- Middle layer of a servo case, which must carry about 1.5 W from the motor to the air.
- Datum: case centre, lower joint z = 0, x toward the output. Outside 39 x 20 mm to match its neighbours; upper joint at z 14.8.
- Motor: 17 mm across, upright at x -10, located by the layer above and not by this part.
- Sensor 10 mm long and 17 mm wide over its ears, at x 9.5, hanging down to z 9.9.
- Circuit board 0.8 mm thick, x -2.6 to 17.2, 17.2 mm wide, top face at z 1.1, pressed up from below.
- Locating tabs 0.9 mm long enter from both sides. Their outer faces lie 1.05 mm (top) and 1.25 mm (bottom) inside the outline.
- Four 2 mm screws pass at x ±17.2, y ±7.7.
- Rubber cable neck, 6 mm wide, up to z 1 at the +x end.
- Visible, handled, splashed. 20,000 a year.

Heat decides the material: 6063 conducts well, extrudes into thin walls and anodises evenly. The shape is nearly constant over its height, so one die gives the motor pocket, the electronics bay and the screw passages. Sawn lengths then need milling only from their ends.

The pocket is 17.3 mm, which leaves 0.15 mm round the motor for heat-conducting paste. A tighter bore would fight the layer that locates the motor. The metal wraps about three quarters of the motor. Outer walls are mostly 1.2 mm.

The two screw passages at the output end open into the bay through 1.3 mm slits, so the die needs no separate slender core for a 2.2 mm hole.

Milling adds a 1.1 mm recess below for board and tabs, a notch for the cable, and a 1.1 mm register above. The register and the finished pocket are cut in one holding, so they stay in line.

The part in CadQuery (millimetres):

```python
"""Band."""

import math
import cadquery as cq

LENGTH = 39
WIDTH = 20
CORNER_R = 1.4
WALL = 1.2
LEAD_IN = 0.3
BAND_Z = 3
DECK_Z = 17.8
SCREW_X, SCREW_Y = 17.2, 7.7
SCREW_HOLE = 2.2
CORNERS = [(sx * SCREW_X, sy * SCREW_Y) for sx in (1, -1) for sy in (1, -1)]
OUT_X = 9.5
LAST_CENTRES, FIRST_CENTRES = 10.5, 9
MID_X = OUT_X - LAST_CENTRES
MOTOR_X = MID_X - FIRST_CENTRES
BAND_EDGE = 0.15
GRIP_X, CHANNEL_SLIT, RECESS_R = -14.6, 1.3, 1.6  # where the motor pocket opens to the two screws at its end, slit of a screw channel, corners of the board's recess
REGISTER_WALL, REGISTER_W, REGISTER_H = 1, 3, 1.1  # milled step that takes the deck's tabs
MOTOR_D = 17
POCKET_D = MOTOR_D + 0.3  # the deck alone locates the motor; heat-conducting paste fills the gap to the band
BOARD_Z = 3.3
BOARD_T = 0.8
LEAD_Z = 2.5
NECK_W = 6
NECK_H = 3


def tan(degrees):
    return math.tan(math.radians(degrees))


def rounded_block(length, width, r, height, x=0, z=0):
    """An upright block with rounded corners, centred on x and standing on z."""
    return (
        cq.Workplane("XY", origin=(x, 0, z))
        .rect(length, width)
        .extrude(height)
        .edges("|Z")
        .fillet(r)
    )


def make_bay(height):
    """The electronics bay with its screw channels."""
    motor_wall = cq.Workplane("XY").center(MOTOR_X, 0).circle(MOTOR_D / 2 + WALL).extrude(height)
    motor_end = cq.Workplane("XY").center(MOTOR_X - LENGTH / 2, 0).rect(LENGTH, WIDTH).extrude(height)
    bay = (
        rounded_block(LENGTH - 2 * WALL, WIDTH - 2 * WALL, SCREW_HOLE / 2, height)
        .cut(motor_wall.union(motor_end))
        .edges("|Z")
        .edges("<X")
        .fillet(1)
    )
    channels = cq.Workplane("XY").pushPoints(CORNERS[:2])
    bay = bay.cut(channels.circle(SCREW_HOLE / 2 + WALL).extrude(height))
    for x, y in CORNERS[:2]:
        hole = cq.Workplane("XY").center(x, y).circle(SCREW_HOLE / 2).extrude(height)
        slit = (
            cq.Workplane("XY")
            .center(-3 / 2, 0)
            .rect(3, CHANNEL_SLIT)
            .extrude(height)
            .rotate((0, 0, 0), (0, 0, 1), math.copysign(45, y))
            .translate((x, y, 0))
        )
        bay = bay.union(hole.union(slit))
    return bay


def make_pocket(height):
    """The motor pocket, open to the two screws at its end."""
    grip = rounded_block(
        GRIP_X - WALL + LENGTH / 2,
        WIDTH - 2 * WALL,
        SCREW_HOLE / 2,
        height,
        x=(GRIP_X + WALL - LENGTH / 2) / 2,
    )
    return grip.union(cq.Workplane("XY").center(MOTOR_X, 0).circle(POCKET_D / 2).extrude(height))


def make_band():
    height = DECK_Z - BAND_Z
    band = (
        rounded_block(LENGTH, WIDTH, CORNER_R, height)
        .faces("<Z or >Z")
        .edges()
        .chamfer(BAND_EDGE)
        .cut(make_bay(height))
        .cut(make_pocket(height))
    )
    # recess for the board and the bottom cover's tabs, and the notch for the lead
    recess = rounded_block(LENGTH - 2 * WALL, WIDTH - 2 * WALL, RECESS_R, BOARD_Z + BOARD_T - BAND_Z)
    notch = (
        cq.Workplane("XY")
        .center(LENGTH / 2, 0)
        .rect(4 * WALL, NECK_W)
        .extrude(LEAD_Z + NECK_H / 2 - BAND_Z)
    )
    band = band.cut(recess).cut(notch)
    # register for the deck's tabs, and the motor pocket's lead-in
    register = rounded_block(
        LENGTH - 2 * REGISTER_WALL,
        WIDTH - 2 * REGISTER_WALL,
        RECESS_R,
        REGISTER_H,
        z=height - REGISTER_H,
    ).cut(
        cq.Workplane("XY", origin=(0, 0, height - REGISTER_H))
        .rect(LENGTH - 2 * (REGISTER_WALL + REGISTER_W), WIDTH - 2 * (REGISTER_WALL + REGISTER_W))
        .extrude(REGISTER_H)
    )
    r = POCKET_D / 2
    seat = (
        cq.Workplane("XZ", origin=(MOTOR_X, 0, height))
        .polyline([(0, 0), (r + LEAD_IN * tan(30), 0), (r, -LEAD_IN), (r, -1), (0, -1)])
        .close()
        .revolve(360, (0, 0, 0), (0, 1, 0))
    )
    return band.cut(register).cut(seat)


result = make_band()
```
